Ball bearings serve as wheels on a carriage in high vacuum, and run in a stainless track with two side walls. Something has to keep each wheel centred between those walls without its outer ring scraping them. One such piece goes on each side of every wheel; a valve holds eight.

The bearing is 19 mm outside and 6 mm wide on a 6 mm pin. Its inner ring, about 10 mm across, stands still while the outer ring turns. The track is 10.6 mm wide, and we want 0.3 mm of play on either side, as the welded body is never quite straight. The wheel's rim rolls on the track's floor, which the piece must not touch. Side loads are light. It runs dry and is baked at 150 °C.

Track width less play leaves 10 mm for the stack, and the bearing takes 6 mm of that. So each washer is 2 mm thick, and its outer face is what meets the wall.

PEEK slides dry on stainless steel, gives off little gas and stands the bake. A steel washer would gall.

The side toward the bearing has a hub 9 mm across and 0.3 mm high. It bears on the inner ring only, so the rest of the disc stays 0.3 mm off the turning outer ring. The disc is 18.5 mm across: large enough to reach into the track beside the wheel, and 0.25 mm smaller in radius, so the wheel meets the floor first. The 6.1 mm bore slips over the pin. The washers are turned and parted off from rod.

The part in CadQuery (millimetres):

```python
"""Guide washer."""

import cadquery as cq

WHEEL = (6, 19, 6)
WHEEL_COLLAR = (9, 1)
GUIDE_D, GUIDE_T, GUIDE_HUB = 18.5, 2, 0.3  # a PEEK washer each side of a wheel guides it between the track's flanks

result = (
    cq.Workplane("XY")
    .circle(WHEEL_COLLAR[0] / 2)
    .extrude(GUIDE_HUB)
    .union(cq.Workplane("XY", origin=(0, 0, GUIDE_HUB)).circle(GUIDE_D / 2).extrude(GUIDE_T - GUIDE_HUB))
    .cut(cq.Workplane("XY").circle((WHEEL[0] + 0.1) / 2).extrude(GUIDE_T))
)
```
